- Innermost of three concentric shafts in a robot's forearm; it drives the tool's turning joint.
- Measured back from the wrist centre, in mm, it carries:
  - a bevel gear, bore 12, from 14.2 to 32, keyway 4 wide;
  - ball bearings 12 × 21 × 5, from 32 to 37 and from 885 to 890;
  - a spur wheel, bore 12, from 890 to 906, keyway 4 wide.
- Two needle bearings, bore 12, run directly on it, centred at 234 and 688.
- It is threaded through a hollow shaft whose narrowest bore is 17. Shoulders in that shaft's ends back the outer rings of the ball bearings, the rear one through a wave spring.
- Nothing may come nearer the wrist centre than 10.
- The gears and ball bearings must be held endwise as one stack.
- 6 N m at 2,630 rpm, in grease at the ends.
- Yearly need: 120.

A shaft this long and thin is settled by whirling. Held only by its ball bearings, 853 mm apart, a 12 mm bar would whirl near 2,000 rpm, below its running speed. With the two needle bearings the longest span is 454 mm and the limit rises to about 7,000 rpm, so 12 mm is enough.

Strength is no issue: even on the 9.5 mm left beside a keyway, 6 N m gives 16 × 6,000 / (π × 9.5³) = 36 MPa.

I turn it from hardened shafting, since needles run on it, and grind it from end to end. It is 898 mm long without a shoulder, so it threads through the hollow shaft and everything slides on from the ends. Only the fits differ: 12.01 mm grips the ball bearings, and 11.96 mm lets wheel and bevel gear slip on. A circlip groove near each end closes the stack.

The model, in CadQuery:

```python
"""Turn shaft, along z: z = 0 is its rear end, 910 behind the wrist centre, and +z points to the wrist centre."""

import cadquery as cq

LEAD_IN = 0.5
FIT = 0.04
SEAT = 0.01  # is added to a ball bearing's journal (k5)
KEY_W, KEY_H, KEY_LENGTH, KEY_T1 = 4, 4, 12, 2.5  # DIN 6885 A
CLIP_GROOVE, CLIP_SLOT = 11.5, 1.1  # DIN 471
B6801_BORE, B6801_W = 12, 5
STEADY_BORE = 12
FOREARM = 1050
GEAR_W = 14
BEND_PLANE, TURN_PLANE = 164, 144
MITRE_BORE, MITRE_END, MITRE_KEY_AT = 12, 32, 24
SHAFT_TAIL = 4
BEND_SHAFT_START, TURN_SHAFT_START = BEND_PLANE - SHAFT_TAIL, TURN_PLANE - SHAFT_TAIL
MITRE_CLIP = 14.2
TURN_CLIP = FOREARM - MITRE_CLIP - TURN_SHAFT_START
TURN_JOURNALS = (BEND_SHAFT_START - TURN_SHAFT_START, FOREARM - MITRE_END - B6801_W - TURN_SHAFT_START)
TURN_END = TURN_CLIP + 2.2
WHEEL_KEY = SHAFT_TAIL + GEAR_W / 2
TURN_KEYS = (WHEEL_KEY, FOREARM - MITRE_KEY_AT - TURN_SHAFT_START)


def key_place(z, d):
    """The floor of a keyway on the +x side of a shaft along z."""
    return cq.Plane(origin=(d / 2 - KEY_T1, 0, z), xDir=(0, 0, 1), normal=(1, 0, 0))


end_r = (MITRE_BORE - FIT) / 2
journal_r = (B6801_BORE + SEAT) / 2
middle_r = STEADY_BORE / 2
rear, front = TURN_JOURNALS

# The half section, with a lead-in on each standing edge
shaft = (
    cq.Workplane("XZ")
    .polyline([
        (0, 0),
        (end_r - LEAD_IN, 0),
        (end_r, LEAD_IN),
        (end_r, rear),
        (journal_r, rear + LEAD_IN),
        (journal_r, rear + B6801_W - LEAD_IN),
        (middle_r, rear + B6801_W),
        (middle_r, front),
        (journal_r, front + LEAD_IN),
        (journal_r, front + B6801_W - LEAD_IN),
        (end_r, front + B6801_W),
        (end_r, TURN_END - LEAD_IN),
        (end_r - LEAD_IN, TURN_END),
        (0, TURN_END),
    ])
    .close()
    .revolve(360, (0, 0, 0), (0, 1, 0))
)

# Clip grooves
for z in (SHAFT_TAIL - CLIP_SLOT, TURN_CLIP):
    groove = (
        cq.Workplane("XY", origin=(0, 0, z))
        .circle(CLIP_GROOVE / 2 + 2)
        .circle(CLIP_GROOVE / 2)
        .extrude(CLIP_SLOT)
    )
    shaft = shaft.cut(groove)

# Keyways
for z in TURN_KEYS:
    keyway = cq.Workplane(key_place(z, MITRE_BORE)).slot2D(KEY_LENGTH, KEY_W).extrude(KEY_H)
    shaft = shaft.cut(keyway)

result = shaft
```
